We need a vacuum cup for a robot gripper that lifts 2.1 kg of sheet metal, glass or plastic straight up, with a safety factor of 2, so 41.2 N before it lets go. The vacuum is 0.6 bar below atmosphere; count 65% of the lip's area.

It pushes onto a barbed stem. Measured down from the stem's step, a 7.7 mm shank runs to the barb's square back at 9.5 mm. The barb is 10.3 mm across, and its nose narrows to 7 mm at the tip, 12.7 mm down. A held sheet must stay at least 14 mm below the step and may rise 3 mm at most as it's gripped. The arm can land 2 degrees out of square.

Sheets are clean and dry, up to 150 °C, and thin ones mustn't block the air. Fitters must not confuse it with our translucent amber range. 50,000 a year.

The load sets the lip: at 37 mm, 0.06 × 0.65 × π/4 × 37² gives 41.9 N, just over the 41.2 N asked. Sheets at 150 °C call for silicone. It is pigmented black to mark the range, and compression moulded.

The skirt runs from 2.3 mm thick at the neck to 0.6 mm at the rim, so it bends near its edge. It flattens by 2.0 mm before six 0.3 mm studs meet the sheet. That is inside the 3 mm allowed and enough for a landing 4.6 degrees askew. The studs also hold thin sheet off the bore, with 2.9 mm gaps for the air.

The 7 mm bore stretches 10% on the shank to seal. A 9 mm groove with a square ledge 9.5 mm down catches the barb, then tapers shut above the neck's root. At 17.5 mm tall, the cup keeps the step 15.5 mm and the stem's tip 2.8 mm off a held sheet. A low 0.5 mm step runs round the shoulder.

CAD program (build123d, mm):

```python
"""Black cup 37, standing on its rim at z = 0 with its bore along z; the stem's step meets the neck's top at z = 17.5."""

from typing import NamedTuple
from build123d import *

class Socket(NamedTuple):
    """The bore of a neck, to ISO 3302-1 class M2, and the host's barbed stem that it is pushed onto."""
    bore: float
    shank: float  # across the stem; the bore seals by its stretch on it
    groove: float  # across the groove in the bore that takes the barb
    barb: float  # across the barb, which has a square back and stretches the groove
    grip: float  # top of the neck to the groove's ledge, and the stem's step to the back of its barb
    seat: float  # length of the groove at its full width
    taper: float  # over this length the groove closes to the bore again, as the barb's nose does


SOCKET_7 = Socket(bore=7, shank=7.7, groove=9, barb=10.3, grip=9.5, seat=1.2, taper=2)


class Size(NamedTuple):
    lip: float  # across the sealing rim
    neck: float  # across the neck
    socket: Socket
    height: float  # rim to the top of the neck
    skirt: float  # rim to the root of the neck
    shoulder: float  # across the flat top of the skirt; 0 where the skirt springs from the neck
    riser: float  # height of the low step round the shoulder; 0 where the skirt runs right up to it
    root: float  # radius from the neck into the shoulder or skirt
    bead: bool  # a low ridge round the upper neck
    rim: float  # thickness of the lip at its edge
    back: float  # thickness at the neck's root and under the shoulder; from there the skirt only thins
    stud: float  # across a support stud


BLACK_37 = Size(lip=37, neck=14.5, socket=SOCKET_7, height=17.5, skirt=4.6, shoulder=23, riser=0.5, root=1,
                bead=False, rim=0.6, back=2.3, stud=2.2)
TOP_RADIUS = 0.4  # outer edge of the neck's top
SHOULDER_RADIUS = 0.5  # shoulder into skirt
RISER_BLEND = 1.5  # foot of the shoulder's step into the skirt
LEAD_IN = 0.3  # radius that guides the stem into the bore
BEAD_DROP = 1.6  # top of the neck to the middle of the bead
BEAD_WIDTH = 1.8
BEAD_RISE = 0.2
GROOVE_RADIUS = 0.3  # roots of the groove; the edge of its ledge stays square to hold the barb
MOUTH = 0.3  # radius from the chamber's flat ceiling into the bore
CEILING_BLEND = 1  # ceiling into the cone under the skirt
LAND = 0.3  # flat sealing band under the rim
STUDS = 6  # they grip the sheet, keep it out of the bore and let air pass between them
STUD_HEIGHT = 0.3  # below the ceiling
STUD_GAP = 0.2  # from the radius of the mouth to a stud
STUD_RADIUS = 0.1  # edge of a stud's end
STUD_ROOT = 0.15  # radius from a stud into the ceiling


def stroke(s):
    """How far the skirt flattens before the studs meet the work."""
    return s.skirt - s.back - STUD_HEIGHT


def stud_circle(s):
    """Radius to the middle of the studs, which stand under the wall of the neck."""
    return s.socket.bore / 2 + MOUTH + STUD_GAP + s.stud / 2


def corner(sketch, r, z):
    """The corner of a half section at radius r and height z."""
    return sketch.vertices().sort_by_distance((r, z, 0))[0]


def half_section(s):
    """Neck with its grooved bore, thick back and tapering skirt, with the radius along x and the height along y."""
    lip, neck, bore, groove = s.lip / 2, s.neck / 2, s.socket.bore / 2, s.socket.groove / 2
    ledge = s.height - s.socket.grip
    seat = ledge - s.socket.seat
    ceiling, hollow = (s.shoulder or s.neck) / 2, s.skirt - s.back
    shoulder = [(s.shoulder / 2, s.skirt)] if s.shoulder else []
    riser = [(s.shoulder / 2 + s.riser, s.skirt - s.riser)] if s.riser else []
    with BuildSketch() as section:
        Polygon((bore, hollow), (ceiling, hollow), (lip - LAND, 0), (lip, 0), (lip, s.rim), *riser, *shoulder,
                (neck, s.skirt), (neck, s.height), (bore, s.height),
                (bore, ledge), (groove, ledge), (groove, seat), (bore, seat - s.socket.taper), align=None)
        fillet(corner(section, neck, s.height), TOP_RADIUS)
        fillet(corner(section, neck, s.skirt), s.root)
        fillet(corner(section, bore, s.height), LEAD_IN)
        fillet([corner(section, groove, z) for z in (ledge, seat)], GROOVE_RADIUS)
        fillet(corner(section, bore, hollow), MOUTH)
        fillet(corner(section, ceiling, hollow), CEILING_BLEND)
        if s.shoulder:
            fillet(corner(section, *shoulder[0]), SHOULDER_RADIUS)
        if s.riser:
            fillet(corner(section, *riser[0]), RISER_BLEND)
        if s.bead:
            middle = s.height - BEAD_DROP
            low, high = (neck, middle - BEAD_WIDTH / 2), (neck, middle + BEAD_WIDTH / 2)
            with BuildLine():
                ThreePointArc(low, (neck + BEAD_RISE, middle), high)
                Line(high, low)
            make_face()
    return section.sketch


s = BLACK_37

with BuildPart() as moulding:
    revolve(Plane.XZ * half_section(s), Axis.Z)

    # Support studs round the bore, their ends in one plane
    with BuildSketch(Plane.XY.offset(stroke(s))):
        with PolarLocations(stud_circle(s), STUDS):
            Circle(s.stud / 2)
    extrude(amount=STUD_HEIGHT)
    stud_ends, stud_roots = moulding.edges(Select.LAST).filter_by(GeomType.CIRCLE).group_by(Axis.Z)
    fillet(stud_roots, STUD_ROOT)
    fillet(stud_ends, STUD_RADIUS)

result = moulding.part
```
